- Turns a drive through 90° at 1:1 in a robot's wrist; used in three places.
- Datum: the point where the two shafts' axes cross.
- Mate: a bevel gear with the same teeth.
- Two positions: taper roller bearings of 15 mm bore at 28 to 39.75 and 55.25 to 67, then a spur gear's hub from 67 to 88, with a 5 mm keyway.
- Third position: pressed and keyed into a reducer's 15 mm input sleeve over the same length.
- A 0.5 mm shim goes behind the head, and another under a retaining ring beyond 88.
- The head must pass through a 46 mm bore.
- 25 N m peak, 2,470 rpm, in grease.
- 3,600 a year.

The 46 mm bore limits the head. Sixteen teeth of module 2.5 give a 40 mm pitch diameter and 42.8 over the tips. The face is 7.1 mm along the pitch cone, a quarter of the 28.3 mm cone distance; a longer one would run into teeth too small to help.

At the peak the teeth carry about 25 / 0.0175 = 1,430 N, or 200 N per millimetre of face. That calls for a hard surface on a tough core, so the steel is 16MnCr5, case-hardened and polished. The keyed end is masked and stays soft.

Gear and shaft are one turned piece, so no joint is needed in the small head. The shaft has ground 15 mm seats, relieved to 14.5 between the bearings to save grinding.

A keyseat 14 mm long and 3 deep is centred at 79.5 mm. Taking the core there as 12 mm, torsion is 74 MPa. A circlip groove at 88.5 leaves room for the shim. One shape serves all three places.

The part in CadQuery (millimetres):

```python
"""Twist mitre."""

import math
import cadquery as cq


def polar(radius, angle):
    return radius * math.cos(math.radians(angle)), radius * math.sin(math.radians(angle))


LEAD_IN = 0.5
TIGHT = 0.012
PRESSURE_ANGLE = 20
MITRE_BACKLASH = 0.05  # the mitres are set by shims, and polished instead of lapped
STUB_TOOTH = (0.8, 1)  # mitre teeth: addendum and dedendum in modules, straight instead of spiral
TRANSFER_END = 88
RING_GROOVE, RING_SLOT = 14.3, 1.1
SHIM = 0.5
MITRE_MODULE, MITRE_COUNT = 2.5, 16
KEY_SHAFT, KEY, KEY_HIGH, KEY_AT = 15, (5, 2, 14), 5, 79.5  # DIN 6885


def half_tooth(module, count, radius, backlash):
    """Half the angle (radians) that an involute tooth covers at a radius."""
    pressure = math.radians(PRESSURE_ANGLE)
    here = math.acos(min(1, module * count / 2 * math.cos(pressure) / radius))
    return (math.pi * module / 2 - backlash) / (module * count) + math.tan(pressure) - pressure - math.tan(here) + here


def mitre_point(height):
    """(radius, z) at a height in modules over the pitch cone."""
    pitch, rise = MITRE_MODULE * MITRE_COUNT / 2, height * MITRE_MODULE / math.sqrt(2)
    return pitch + rise, pitch - rise


def mitre_flank(count=6, next_tooth=False):
    """A flank of the first gap on the back cone, from root to tip; a tooth stands on +x."""
    virtual, flank = MITRE_COUNT * math.sqrt(2), []
    for k in range(count):
        height = -STUB_TOOTH[1] + (sum(STUB_TOOTH) + 0.1) * k / (count - 1)
        angle = math.degrees(half_tooth(MITRE_MODULE, virtual, MITRE_MODULE * (virtual / 2 + height), MITRE_BACKLASH)) * math.sqrt(2)
        r, z = mitre_point(height)
        flank.append((*polar(r, 360 / MITRE_COUNT - angle if next_tooth else angle), z))
    return flank


def mitre_gap():
    """The metal between two teeth, tapering toward the apex at the origin."""
    sections = []
    for share in (0.55, 1.08):
        right = [cq.Vector(*p) * share for p in reversed(mitre_flank())]
        left = [cq.Vector(*p) * share for p in mitre_flank(next_tooth=True)]
        sections.append(
            cq.Wire.assembleEdges(
                [
                    cq.Edge.makeSpline(right),
                    cq.Edge.makeLine(right[-1], left[0]),
                    cq.Edge.makeSpline(left),
                    cq.Edge.makeLine(left[-1], right[0]),
                ]
            )
        )
    return cq.Solid.makeLoft(sections, True)


# The turned outline of the mitre gear and its shaft; the apex is the origin
front, back, end = 15, 25, 92
tip = mitre_point(STUB_TOOTH[0])
seat = (KEY_SHAFT + TIGHT) / 2
groove = TRANSFER_END + SHIM
outline = [
    (0, front),
    (tip[0] * front / tip[1], front),
    tip,
    (sum(tip) - back, back),
    (18 / 2, back),
    (18 / 2, 27.5 - LEAD_IN),
    (18 / 2 - LEAD_IN, 27.5),
    (seat, 27.5),
    (seat, 40),
    (14.5 / 2, 40),
    (14.5 / 2, 55),
    (seat, 55),
    (seat, groove),
    (RING_GROOVE / 2, groove),
    (RING_GROOVE / 2, groove + RING_SLOT),
    (seat, groove + RING_SLOT),
    (seat, end - LEAD_IN),
    (seat - LEAD_IN, end),
    (0, end),
]
gear = cq.Workplane("XZ").polyline(outline).close().revolve(360, (0, 0, 0), (0, 1, 0))

# Teeth
gap = cq.Workplane(obj=mitre_gap())
for k in range(MITRE_COUNT):
    gear = gear.cut(gap.rotate((0, 0, 0), (0, 0, 1), 360 / MITRE_COUNT * k))

# Keyseat
KEYSEAT_FLOOR = KEY_SHAFT / 2 + KEY[1] - KEY_HIGH
keyseat = (
    cq.Workplane("YZ", origin=(KEYSEAT_FLOOR, 0, KEY_AT))
    .slot2D(KEY[2], KEY[0], 90)
    .extrude(KEY_HIGH)
)

result = gear.cut(keyseat)
```
